This plate is the rotating floor of a desktop robot arm. Datum: its vertical axis, x to the rear.
- Below: a bearing spigot, held by six M4 screws from below on an 80 mm circle, with two 4 mm dowels at 30° and 210°.
- Above, on the axis: a gearbox with a 32 x 2.7 mm pilot and four M5 threads on a 40 mm circle. An 18 mm hub nose turns in the middle.
- Two upright plates, centred at y = ±36, from x = -136 to 78. M4 screws from below at x = -124, -80 and 68; dowels at -40 and 46.
- Motor leads come down onto it at x = -113, y = ±85.
- Also: an anchor post, M4 from below at x = -61, -47, y = -4.2; a circuit board on M3 pillars at x = 39, 71, y = ±25; an M5 sensor at (-53.5, 24.9).
- Spares for later fittings: M3 threads at (50, -52) and (41, -76), and a 6.6 mm hole at (-1, -60).
- A 60 mm hub turns 1.5 mm below it, and stop pins on a 59 mm radius pass 0.5 mm below.
- A 4 mm stop pin at x = 59 meets those with 7.2 N m.
- Tipping moment 12 N m. Dry indoor use; 300 a year.

The plate has to tie a gearbox, two uprights and a bearing together in true position, with almost no room underneath. I laser-cut it from 7.94 mm 6061-T6, then mill the seats and holes, and anodise it.

The thickness gives the M4 spigot screws about two diameters of thread. It also leaves 4.9 mm under the gearbox's pilot seat, which is 32 mm across and 3 deep. A 20 mm hole passes the hub's nose with 1 mm all round.

The hub lies 1.5 mm below the gearbox's M5 screws, so their heads are countersunk into the underside, like those of the uprights' M4 screws. Dowels are pressed into the plate and fix the uprights and the spigot. The stop pin is pressed in too, and takes 7.2 / 0.059 = 122 N.

The outline is 218 x 180 mm with 35 mm corners. It carries the uprights over their full length and the motor leads at the sides.

The part in CadQuery (millimetres):

```python
"""Turntable."""

from math import cos, radians, sin
import cadquery as cq


def polar(radius, angle, centre=(0, 0)):
    return (centre[0] + radius * cos(radians(angle)), centre[1] + radius * sin(radians(angle)))


def pitch_circle(diameter, count, start=0):
    return [polar(diameter / 2, start + 360 * k / count) for k in range(count)]


def grid(xs, ys):
    return [(x, y) for x in xs for y in ys]


THICK = 7.94
MID = 4.76
CLEARANCE = {2.5: 2.9, 3: 3.4, 4: 4.5, 5: 5.5}
SUNK_HEAD = {3: 5.6, 4: 8.96, 5: 11.2}  # M3 as DIN 965, the others ISO 10642
LEAD_IN = 0.3
PRESS = 0.02
GAP = 1  # between neighbouring links
GEARBOX_PILOT = 32
GEARBOX_SEAT = 3
GEARBOX_WAY = 20
GEARBOX_HOLES = pitch_circle(40, 4, 45)
DOWEL_D = 4
SENSOR_D = 5
CORNER_R = 35
HOUSING_PCD, SPIGOT_PCD = 118, 80
SPIGOT_HOLES = pitch_circle(SPIGOT_PCD, 6)
SPIGOT_DOWELS = pitch_circle(SPIGOT_PCD, 2, 30)
DECK_STOP = polar(HOUSING_PCD / 2, 0)
HOME_ANGLE = 155
HOME_SENSOR = polar(HOUSING_PCD / 2, HOME_ANGLE)
DECK_L, DECK_W = 218, 180
SHOULDER_X = -103
BRACKET_R = 33
FRONT_X = SHOULDER_X - BRACKET_R
SIDE_IN = 32
SIDE_MID = SIDE_IN + THICK / 2
SIDE_SCREWS, SIDE_DOWELS = (-124, -80, 68), (-40, 46)
DECK_SPARES = [(50, -52), (41, -76)]
DECK_SPARE_WAY = (-1, -60)
SPARE_WAY_D = 6.6
BOARD_X = 55
BOARD_HOLES = grid((-16, 16), (-25, 25))
BOARD_POSTS = [(BOARD_X + x, y) for x, y in BOARD_HOLES]
TRIANGLE_IN = MID / 2 + GAP  # inner face of an arm link, from the arm's middle plane towards -y
TRIANGLE_OUT = TRIANGLE_IN + MID
ANCHOR_SCREWS = (-61, -47)
ANCHOR_Y = THICK / 2 - TRIANGLE_OUT

TOP = cq.Workplane("XY", origin=(0, 0, THICK))
UNDERSIDE = cq.Workplane(cq.Plane(origin=(0, 0, 0), xDir=(1, 0, 0), normal=(0, 0, -1)))


def through(body, diameter, points):
    return body.copyWorkplane(TOP).pushPoints(points).hole(diameter)


def seat(body, diameter, points):
    """A reamed seat with its lead-in."""
    return body.copyWorkplane(TOP).pushPoints(points).cskHole(diameter, diameter + 2 * LEAD_IN, 90)


def countersunk(body, size, points):
    """Countersunk from below, where the workplane's y runs the other way."""
    return (
        body.copyWorkplane(UNDERSIDE)
        .pushPoints([(x, -y) for x, y in points])
        .cskHole(CLEARANCE[size], SUNK_HEAD[size], 90)
    )


sides = (-SIDE_MID, SIDE_MID)
plate = (
    cq.Workplane("XY", origin=(FRONT_X + DECK_L / 2, 0, 0))
    .box(DECK_L, DECK_W, THICK, centered=(True, True, False))
    .edges("|Z")
    .fillet(CORNER_R)
    .copyWorkplane(TOP)
    .pushPoints([(0, 0)])
    .cboreHole(GEARBOX_WAY, GEARBOX_PILOT, GEARBOX_SEAT)
    .faces(">Z")
    .edges(cq.selectors.RadiusNthSelector(0))
    .chamfer(LEAD_IN)
)
plate = seat(plate, DOWEL_D - PRESS, grid(SIDE_DOWELS, sides) + SPIGOT_DOWELS + [DECK_STOP])
plate = countersunk(plate, 5, GEARBOX_HOLES)
plate = countersunk(plate, 4, grid(SIDE_SCREWS, sides) + grid(ANCHOR_SCREWS, (ANCHOR_Y,)))
plate = through(plate, 4, SPIGOT_HOLES)
plate = through(plate, 3, BOARD_POSTS + DECK_SPARES)
plate = through(plate, SENSOR_D, [HOME_SENSOR])
plate = through(plate, SPARE_WAY_D, [DECK_SPARE_WAY])

result = plate
```
